Sloping nose of a mowing robot's body, 150 a year. Datum: the frame's front face and centre line; heights are from the ground.

- Between two side walls, 884 mm apart inside. Their front edges rise to height 498, then slope back at 40 degrees.
- Meets a hood whose underside is at height 718 and whose front edge is 252 mm behind the datum. The hood is flat to 337 mm either side of centre, then falls at 28 degrees. Down these shoulders its front edge runs forward, to 182 mm behind the datum at 445 either side. Three M6 screws come down through it 283 mm behind the datum, at centre and 250 either side.
- M6 threads in the frame at height 345, 80 and 220 either side; in a floor sheet at 414, 120 and 360 either side.
- Must carry a battery isolator, a charging socket (31 mm mouths, M5 screws) and two radio aerials on M16 studs, all within reach from outside.
- Rain, knocks from branches.

One 2 mm aluminium sheet makes the whole nose with two bends: a lap under the hood, a 40 degree slope and an upright face that ends 262 mm above the ground. The hood lies over the lap, so rain runs from one sheet onto the next. Three press-in nuts in the lap take the hood's screws, because nobody can hold a nut there.

The sheet is 883 mm wide, which just drops between the walls. Its top corners are cut away to 670 mm, to follow the hood's falling shoulders. Along these the sheet stops less than 2 mm below the hood, which overhangs the cut by at least 5 mm. A top of 656 mm would leave a gap of 5 mm under an overhang of only 1 to 3 mm, and blown rain would get in.

The slope faces whoever stands in front, so it carries the fittings. Isolator and socket come through 32 mm holes halfway down, and the aerials stand higher up, 300 mm either side of centre.

It is laser-cut. The edges are brushed to a 0.3 mm break, except on the lap, which no hand meets once the hood is on.

CAD program (OpenSCAD, mm):

```openscad
/* Front cover. The origin is on the centre line where the outer faces of lap and slope would meet, 260 behind the frame's front face
and 718 above the ground. x runs across, y down the slope and z out of it. */

$fn = 96;
eps = 0.01;

SIDES = [-1, 1];  // left, right
CLEAR_5 = 5.5;  // clearance holes
CLEAR_6 = 6.6;
CLINCH_6 = 8.7;  // hole for a self-clinching nut
EDGE_BREAK = 0.3;  // brushed onto the cut edges of the sheets that a hand meets

FRAME_X = 442;  // outer faces
RAIL_Z = 345;
NOSE_Y = 1300;
TIE_HOLES = [-220, -80, 80, 220];
CROSS_HOLES = [-360, -120, 120, 360];
SKIN = 2;
TOP_X = 335;  // half the width of the lap and of the slope's top; the hood's shoulders begin at 337
HOOD_Z = 720;
SHOULDER = 28;
KNEE_Y = 1040;
RAKE = 40;
FRONT_LAP = 40;
NOSE_Z = HOOD_Z - SKIN - (NOSE_Y + SKIN - KNEE_Y) * tan(RAKE);
FRONT_SCREWS = [for (x = [-250, 0, 250]) [x, KNEE_Y - FRONT_LAP / 2 - 3]];
WALL_FROM = 262;
RADIO_STUD = 16;
RADIO_DOWN = 80;
NOSE_SCREW_Z = 414;
COAX_X = 300;
ISOLATOR = [[-27, 0], [27, 0]];  // screws
CHARGE_SOCKET = [[-25, 0], [25, 0]];
ON_NOSE = [[[-180, 170], ISOLATOR], [[120, 170], CHARGE_SOCKET]];  // across, and down the slope
NOSE_PORT = 32;

// A symmetric outline, anticlockwise, from its right half.
function whole(right) = concat(right, [for (i = [len(right) - 1 : -1 : 0]) [-right[i].x, right[i].y]]);

// From the outer faces' corner to where the bend begins.
function setback(angle, thickness) = 2 * thickness * tan(angle / 2);

RADIO_SPOTS = [for (s = SIDES) [s * COAX_X, RADIO_DOWN]];
brushed = true;
edge = brushed ? EDGE_BREAK : 0;

start = setback(RAKE, SKIN);
end = (NOSE_Y + SKIN - KNEE_Y) / cos(RAKE) - setback(90 - RAKE, SKIN);
crown = TOP_X;
half = FRAME_X - 0.5;
height = NOSE_Z - setback(90 - RAKE, SKIN) - WALL_FROM;
shoulder_rise = tan(SHOULDER) / sin(RAKE);  // down the slope, per unit across

module sheet_holes(d, spots) {
    for (spot = spots)
        translate([spot.x, spot.y, -0.5])
            cylinder(d = d, h = SKIN + 1);
}

// The slope's outline, with its shoulders and sides moved in by inset.
module slope_outline(inset) {
    drop = inset * sqrt(1 + pow(shoulder_rise, 2));
    polygon(whole([
        [crown - (drop + eps) / shoulder_rise, start - eps],
        [half - inset, start + (half - inset - crown) * shoulder_rise + drop],
        [half - inset, end + eps]
    ]));
}

module slope() {
    hull() {
        linear_extrude(SKIN) slope_outline(edge);
        translate([0, 0, edge])
            linear_extrude(SKIN - 2 * edge) slope_outline(0);
    }
}

// A downward bend and a flange of that straight length, from the outer face at y = 0; the inside radius is one thickness.
// Children are cut from the flange: x across, y away from the bend, z = 0 on the inner face.
module flange(width, angle, length, edge = 0) {
    translate([0, 0, -2 * SKIN]) {
        rotate([0, -90, 0])
            rotate_extrude(angle = angle)
                hull() {
                    translate([SKIN, -width / 2 + edge])
                        square([SKIN, width - 2 * edge]);
                    translate([SKIN + edge, -width / 2])
                        square([SKIN - 2 * edge, width]);
                }
        rotate([-angle, 0, 0])
            translate([0, 0, SKIN])
                difference() {
                    hull() {
                        translate([-width / 2 + edge, -eps, 0])
                            cube([width - 2 * edge, length - edge + eps, SKIN]);
                        translate([-width / 2, -eps, edge])
                            cube([width, length + eps, SKIN - 2 * edge]);
                    }
                    children();
                }
    }
}

union() {
    translate([0, 0, -SKIN])
        difference() {
            slope();
            sheet_holes(RADIO_STUD + 0.2, RADIO_SPOTS);
            sheet_holes(NOSE_PORT, [for (unit = ON_NOSE) unit[0]]);
            sheet_holes(CLEAR_5, [for (unit = ON_NOSE) for (screw = unit[1]) unit[0] + screw]);
        }

    // face
    translate([0, end, 0])
        flange(2 * half, 90 - RAKE, height, edge) {
            sheet_holes(CLEAR_6, [for (x = TIE_HOLES) [x, height - RAIL_Z + WALL_FROM]]);
            sheet_holes(CLEAR_6, [for (x = CROSS_HOLES) [x, height - NOSE_SCREW_Z + WALL_FROM]]);
        }

    // lap, which lies under the hood and keeps its square edges
    translate([0, start, 0])
        rotate([0, 0, 180])
            flange(2 * crown, RAKE, FRONT_LAP - start)
                sheet_holes(CLINCH_6, [for (p = FRONT_SCREWS) [-p.x, KNEE_Y - p.y - start]]);
}
```
